The base axis of a 165 kg robot arm ends its travel against a steel slide, which runs on a straight track. At each end of the track an absorber has to stop the slide if the arm runs away.

- It mounts on the inner face of a steel end wall, 23 mm thick, with an M12 thread right through it. The thread's axis is parallel to the track.
- The slide runs free until its flat flank is 93 mm from that face, where it has to meet the absorber.
- In a runaway it must give way at a steady 45 to 50 kN for at least 62 mm. A higher force harms the axis's reducer.
- The space round its axis is free to a radius of 15 mm as the arm's striker passes over it, and to 18 mm while it is crushed.
- It is used once, then replaced on site.
- 600 a year, plus spares.

A tube that folds up lengthwise gives a fairly even force over a long stroke, and it costs little enough to throw away. I turn it from soft hot-rolled S235, which folds where a harder steel could crack.

The force sets the wall. At 25 mm outside and 21 mm inside the section is 145 mm², and 46 kN on it is 318 MPa, between the steel's yield point and its strength. The folding force is an estimate, to be proved in a crash test. That test speaks only for its own batch of steel: the strength of S235 may be anything from 360 to 510 MPa, and the force goes with it. So one sleeve from each new batch has to be crushed in a press, and the bore set until the force matches that of the batch that passed, before the rest are turned.

The bore is 90 mm deep, so 62 mm of folding leaves room for the crushed metal. A 3 mm floor closes it at the wall. The 25 mm body clears the passing striker by 2.5 mm. The folds should stand out by 3 to 5 mm, and have 5.5 mm all round while the sleeve is crushed; the crash test has to show that too.

The M12 stud is one with the sleeve and 16 mm long, so it stays inside the 23 mm wall. A relief of 9.4 mm diameter, 3 mm long, lets the shoulder seat flat on the wall.

The model, in build123d:

```python
"""Crush sleeve."""

import math
from collections import namedtuple
from build123d import *

WAYS = {"+X": (1, 0, 0), "-X": (-1, 0, 0), "+Y": (0, 1, 0), "-Y": (0, -1, 0), "+Z": (0, 0, 1), "-Z": (0, 0, -1)}
Turned = namedtuple("Turned", "outside inside", defaults=((),))  # (radius, z) from end to end
Bend = namedtuple("Bend", "start middle end r")  # a corner of an outline; r is negative where it turns clockwise


def polar(r, angle, centre=(0, 0)):
    return centre[0] + r * math.cos(math.radians(angle)), centre[1] + r * math.sin(math.radians(angle))


def on(axis, level, spots):
    """Points of a face across that axis: (y, z) on X, (x, z) on Y, (x, y) on Z."""
    return [{"X": (level, a, b), "Y": (a, level, b), "Z": (a, b, level)}[axis[-1]] for a, b in spots]


def steps(start, *lengths):
    """A stepped line from (diameter, the z where it ends)."""
    ends = [start, *(z for _, z in lengths)]
    return [(d / 2, z) for (d, _), a, b in zip(lengths, ends, ends[1:]) for z in (a, b)]


def rounded(corners):
    """An outline through (a, b) or (a, b, fillet radius)."""
    path = []
    for before, (a, b, *r), after in zip([corners[-1], *corners], corners, [*corners[1:], corners[0]]):
        come, go = (math.degrees(math.atan2(q[1] - p[1], q[0] - p[0])) for p, q in ((before, (a, b)), ((a, b), after)))
        turn = (go - come + 180) % 360 - 180
        r = math.copysign(r[0], turn) if r else 0
        centre = polar(r, come + 90, polar(-r * math.tan(math.radians(turn / 2)), come, (a, b)))
        path.append(Bend(*(polar(r, come - 90 + turn * f, centre) for f in (0, 0.5, 1)), r))
    return path


CHAMFER = 0.5
SLIP = 0.02
SLEEVE_LENGTH = 93
SLEEVE_STUD = 12
SLEEVE_RELIEF = (9.4, -3, 0)
SLEEVE = Turned(steps(-16, (SLEEVE_STUD, 0), (25, SLEEVE_LENGTH)), steps(-16, (0, 3), (21, SLEEVE_LENGTH)))
CUT = Mode.SUBTRACT


def across(axis, level=0, centre=(0, 0)):
    """The sketch plane across an axis; its normal is +X, -Y or +Z."""
    plane = {"X": Plane.YZ, "Y": Plane.XZ, "Z": Plane.XY}[axis[-1]]
    return Plane(on(axis, level, [centre])[0], plane.x_dir, plane.z_dir)


def outline(plane, path):
    with BuildSketch(plane) as sketch:
        with BuildLine():
            for bend, following in zip(path, [*path[1:], path[0]]):
                if math.dist(bend.start, bend.end) > 1e-6:
                    ThreePointArc(bend.start, bend.middle, bend.end)
                if math.dist(bend.end, following.start) > 1e-6:
                    Line(bend.end, following.start)
        make_face()
    return sketch.sketch


def spun(corners, axis="Z", centre=(0, 0), mode=Mode.ADD):
    """(radius, place along the axis[, fillet]) revolved."""
    origin, way = on(axis, 0, [centre])[0], Vector(WAYS["+" + axis])
    radial = across(axis).x_dir
    revolve(outline(Plane(origin, radial, radial.cross(way)), rounded(corners)), Axis(origin, way), mode=mode)


def disc(axis, centre, r, start, end, edge=0, bore=0, mode=Mode.ADD):
    spun([(bore, start), (r, start, edge), (r, end, edge), (bore, end)], axis, centre, mode)


def section_of(shape):
    """The half section of a turned piece, anticlockwise, with every square outer corner chamfered."""
    bore = list(shape.inside) or [(0, shape.outside[0][1]), (0, shape.outside[-1][1])]
    points, section = [*shape.outside, *bore[::-1]], []
    for p, q, s in zip([points[-1], *points], points, [*points[1:], points[0]]):
        come, go = Vector(q) - Vector(p), Vector(s) - Vector(q)
        if q[0] and min(come.length, go.length) > 2 * CHAMFER + SLIP and come.normalized().cross(go.normalized()).Z > 0.99:
            section += [tuple(Vector(q) + way.normalized() * CHAMFER)[:2] for way in (-come, go)]
        else:
            section.append(q)
    return section


def turn(shape):
    spun(section_of(shape))


def undercut(d, start, end):
    """The relief at the end of a thread or of splines."""
    disc("Z", (0, 0), d / 2 + 3, start, end, bore=d / 2, mode=CUT)


with BuildPart() as part:
    turn(SLEEVE)
    undercut(*SLEEVE_RELIEF)

result = part.part
```
